Please design the insulating jacket for a capacitor's metal case, which may be at up to 75 V to earth and reach 85 °C inside an enclosure.

Heights are from the case's underside. The case is 35 mm across with a 1.2 mm bottom corner. A groove centred at 73.4 mm is 4.2 mm wide and 1.3 mm deep, with flanks at 40° to the axis. The rim is rounded to 1.5 mm radius and tops out at 80 mm. A loose disc, 32.6 mm across and 0.3 mm thick, lies under the base, and the jacket must keep it there.

Two 8 mm terminals stand 6.35 mm off the axis, with lug seats at 82.5 mm; stay 1 mm below those. A vent recess reaches 10.8 mm from the axis and must stay open. A ring clamp grips 35 to 36.5 mm over the jacket. We need 200,000 a year.

The jacket has to cover the wall and rim, hold a disc and stay put without glue. Shrink tube does all three: a length is cut, slipped over the case and shrunk in hot air. PET keeps its shape at 85 °C.

At 0.2 mm thick it measures 35.4 mm over the case, inside the clamp's range. It draws into the groove, which locks it along the axis.

At the bottom it turns in to a 26 mm opening, so it laps the 32.6 mm disc by 3.3 mm all round. At the top it passes over the rounded rim and ends at a 22.2 mm opening. That clears the vent recess by 0.3 mm and the 8 mm terminals by 0.75 mm. The lip rises to 80.8 mm, which leaves 1.7 mm under the lugs. The tube must be cut longer than its fitted length, since it shortens as it shrinks.

The model, in FreeCAD:

```python
"""Sleeve. Shrunk into the bead, over the base disc and over the rim."""

import math

import FreeCAD as App
import Part
from FreeCAD import Vector

CAN_D, CAN_L, CORNER_R, CURL_R = 35, 80, 1.2, 1.5
BEAD_Z, BEAD_W, BEAD_ANGLE, BEAD_EDGE_R, BEAD_ROOT_R = 73.4, 4.2, 40, 2, 1.5
CAN_R = CAN_D / 2
SLEEVE_T, OPENING_D, LIP_ANGLE = 0.2, 22.2, 7  # 35.4 over the sleeve: fits ring clamps for 35 mm cans
DISC_T, BASE_OPENING_D = 0.3, 26


def slope(degrees):
    return math.tan(math.radians(degrees))


def bead(out):
    """Corners and radii of the bead, from below, on a surface so far outside the can."""
    r, half = CAN_R + out, BEAD_W / 2 - out * slope(BEAD_ANGLE / 2)
    corners = [
        Vector(r, 0, BEAD_Z - half),
        Vector(r - half * slope(BEAD_ANGLE), 0, BEAD_Z),
        Vector(r, 0, BEAD_Z + half),
    ]
    return corners, [BEAD_EDGE_R + out, BEAD_ROOT_R - out, BEAD_EDGE_R + out]


def fillet_polyline(points, radii):
    """Edges of an open polyline, with a radius at each inner corner."""
    edges = []
    start = points[0]
    for before, corner, after, radius in zip(points, points[1:], points[2:], radii):
        u = (before - corner).normalize()
        v = (after - corner).normalize()
        half = u.getAngle(v) / 2
        setback = radius / math.tan(half)
        middle = corner + (u + v).normalize() * (radius / math.sin(half) - radius)
        arc_start, arc_end = corner + u * setback, corner + v * setback
        edges.append(Part.LineSegment(start, arc_start).toShape())
        edges.append(Part.Arc(arc_start, middle, arc_end).toShape())
        start = arc_end
    edges.append(Part.LineSegment(start, points[-1]).toShape())
    return edges


skins, edges = [], []
for out in (0, SLEEVE_T):
    corners, radii = bead(out)
    r, base_z = CAN_R + out, -DISC_T - out
    rim_z = CAN_L - CURL_R + (CURL_R + out) * slope(45 - LIP_ANGLE / 2)
    lip = Vector(OPENING_D / 2, 0, rim_z + (r - OPENING_D / 2) * slope(LIP_ANGLE))
    skins.append([Vector(BASE_OPENING_D / 2, 0, base_z), Vector(r, 0, base_z), *corners, Vector(r, 0, rim_z), lip])
    edges += fillet_polyline(skins[-1], [CORNER_R + out, *radii, CURL_R + out])
for end in (0, -1):
    edges.append(Part.LineSegment(skins[0][end], skins[1][end]).toShape())

profile = Part.Face(Part.Wire(Part.sortEdges(edges)[0]))
result = profile.revolve(Vector(0, 0, 0), Vector(0, 0, 1), 360)
Part.show(result)
```
